We need the cheek of a tilting camera seat on a small drone, 300 a year. Two cheeks stand 30 mm apart, and the camera rests on their top edges.

Measure from the pivot, which takes an M3 screw. The seat swings from level to 45 degrees nose up. A thumbscrew that stays with the body sits 40 mm ahead of the pivot at the same height. It has an M3 stud and a neck of 6.5 mm, and it clamps your part against a 9 mm washer at any angle; it also has to stop the swing at both ends. Two cross rods, with M3 screws, sit 11 and 29 mm ahead and 3 mm up. A 20 mm camera strap passes 19.5 mm ahead and 5.3 mm down.

Each cheek carries 20 N downward at full thrust. The pilot should be able to repeat an angle by eye.

The clamp needs a flat face on both sides, which sheet gives without further work: 3 mm phenolic laminate, routed.

An arc slot, 3.2 wide at a radius of 40, sweeps 45 degrees about the pivot. Its closed ends are the two stops. Pivot hole and slot are cut in one set-up, so that the stud does not bind along the way.

The slot runs down into a fin 14.2 wide. The fin keeps 4.3 mm of sheet inside the slot and over 6 mm outside it, so the 9 mm washer lies within the plate at every angle. Five ticks, 0.4 deep and 10 degrees apart, mark the fin's edge.

The beam above is 19.5 deep. Between pivot and thumbscrew, 20 N bends it by 20 × 40 / 4 = 200 N mm, under 3 MPa even at the 21 x 3 strap slot.

CAD program (build123d, mm):

```python
"""Cage plate, the cheek of the camera seat.

x runs to the tail and y up; the origin lies on the floor under the drone's rotor centre, and the brief's datum, the pivot, at PIVOT.
"""

from build123d import *

M3_CLEAR = 3.2
INSIDE_R = 1.5  # smallest inside corner of a routed plate
STRAP_SLOT = (21, 3)  # for 20 mm straps
PLATE_T = 3
PIVOT, LOCK_R, TILT = (-25.5, 72.5), 40, 45  # the cage tilts nose up, and the thumbscrews run in arcs of LOCK_R
LOCK = (PIVOT[0] - LOCK_R, PIVOT[1])
CAMERA_ROD_PITCH, CAMERA_ROD_Z = 18, 75.5
CAMERA_RODS = [(PIVOT[0] - LOCK_R / 2 + k * CAMERA_ROD_PITCH / 2, CAMERA_ROD_Z) for k in (1, -1)]
CAGE_TOP, CAGE_BOTTOM = 82, 62.5
CAGE_BEAM = [(-70, CAGE_BOTTOM, 0), (-25, CAGE_BOTTOM, 4), (-18.5, 69, 5), (-18.5, 74.5, 5), (-26.5, CAGE_TOP, 1.5), (-73, CAGE_TOP, 7.5), (-73, 71, 0)]
FIN_R, FIN_W, FIN_ROOT_R = 41.2, 14.2, 3.5
TICKS, TICK_STEP, TICK_DEPTH = 5, 10, 0.4
CAGE_STRAP = (-45, 67.2)


def outline(corners):
    """A face from corners (x, y, radius)."""
    with BuildSketch() as sketch:
        with BuildLine():
            FilletPolyline([c[:2] for c in corners], radius=[c[2] for c in corners], close=True)
        make_face()
    face = sketch.face()
    return face if face.normal_at().Z > 0 else -face


with BuildPart() as plate:
    with BuildLine(mode=Mode.PRIVATE) as fin:
        CenterArc(PIVOT, FIN_R, 180, TILT)
    with BuildLine(mode=Mode.PRIVATE) as track:
        CenterArc(PIVOT, LOCK_R, 180, TILT)
    with BuildSketch() as side:
        add(outline(CAGE_BEAM))
        SlotArc(fin.edge(), FIN_W)
        fillet(side.vertices().sort_by_distance((PIVOT[0] - FIN_R + FIN_W / 2, CAGE_BOTTOM))[0], FIN_ROOT_R)
        fillet(side.vertices().sort_by_distance((LOCK[0] - FIN_W / 2, CAMERA_ROD_Z))[0], FIN_ROOT_R)
        with Locations(PIVOT), PolarLocations(FIN_R + FIN_W / 2 + INSIDE_R - TICK_DEPTH, TICKS, 180, TICKS * TICK_STEP):
            Circle(INSIDE_R, mode=Mode.SUBTRACT)  # a tick for each step of tilt
        SlotArc(track.edge(), M3_CLEAR, mode=Mode.SUBTRACT)
        with Locations(CAGE_STRAP):
            SlotOverall(*STRAP_SLOT, mode=Mode.SUBTRACT)
    extrude(amount=PLATE_T)
    with Locations(PIVOT, *CAMERA_RODS):
        Hole(M3_CLEAR / 2)

result = plate.part
```
